One pattern of bracket has two jobs on a cart. On the wooden deck it marks where a storage case goes; the case's wall leans outward by 5 degrees, and a ledge juts out over the bracket from 94 mm above the deck. Inside the case it stops a battery, 95 mm tall and 3.9 kg, from sliding. Distances count from the face that meets the case or battery. In the case, two M4 studs stand at 15 and 28 mm, in a line square to that face; on the deck, 3.5 mm wood screws go at the same places. A sudden stop at half of gravity pushes with 19 N at the battery's mid-height. Twenty are needed a year.

A plain L serves both places, so one flat pattern in 2 mm 5052 sheet is laser cut and bent once. This alloy takes the 2 mm inside radius without cracking.

The upright is 88 mm tall. That keeps it 6 mm under the case's ledge, and still reaches up most of the battery's height. The foot is 36 mm long, with 4.5 mm holes at 15 and 28 mm. They clear the M4 studs, and also take the wood screws, whose slack lets the bracket be set against the case. Two screws in a line keep it from turning.

At 20 mm wide, the push of 19 N acts about 46 mm above the foot and gives 0.87 N m. On the upright's 13.3 mm³ that is 65 MPa, a third of yield. The foot carries the same moment to its first hole, where a width of 15.5 mm leaves 10.3 mm³: about 85 MPa, still under half of yield. The free corners are rounded to 4 mm, since hands and wires pass them.

The model, in OpenSCAD:

```openscad
// Stop angle. One sets the case in line, the other stands against the battery; the origin is at its heel.

$fn = 96;

CLEAR = 4.5; // M4
STOP_W = 20;
STOP_H = 88;
STOP_FOOT = 36;
STOP_T = 2;
STOP_SCREWS = [15, 28];
SHEET_R = STOP_T; // inside the bend
CORNER_R = 4; // of the free corners

eps = 0.01;

// Block with its heel rounded by r about the axis of the bend.
module block(r, foot, height, width) {
    bend = SHEET_R + STOP_T;
    inset = bend - r;
    hull() {
        translate([-bend, 0, bend])
            rotate([90, 0, 0])
                cylinder(r = r, h = width, center = true);
        translate([-foot, -width / 2, inset])
            cube([1, width, height - inset]);
        translate([-foot, -width / 2, height - 1])
            cube([foot - inset, width, 1]);
    }
}

// What the rounding takes off the free end of a leg along x.
module free_corners(length) {
    for (side = [0, 1])
        mirror([0, side, 0])
            translate([length - CORNER_R, STOP_W / 2 - CORNER_R, 0])
                difference() {
                    translate([0, 0, -eps])
                        cube([CORNER_R + eps, CORNER_R + eps, STOP_T + 2 * eps]);
                    translate([0, 0, -2 * eps])
                        cylinder(r = CORNER_R, h = STOP_T + 4 * eps);
                }
}

difference() {
    block(SHEET_R + STOP_T, STOP_FOOT, STOP_H, STOP_W);
    block(SHEET_R, STOP_FOOT + eps, STOP_H + eps, STOP_W + 2 * eps);
    mirror([1, 0, 0])
        free_corners(STOP_FOOT);
    rotate([0, -90, 0])
        free_corners(STOP_H);
    for (s = STOP_SCREWS)
        translate([-s, 0, -eps])
            cylinder(d = CLEAR, h = STOP_T + 2 * eps);
}
```
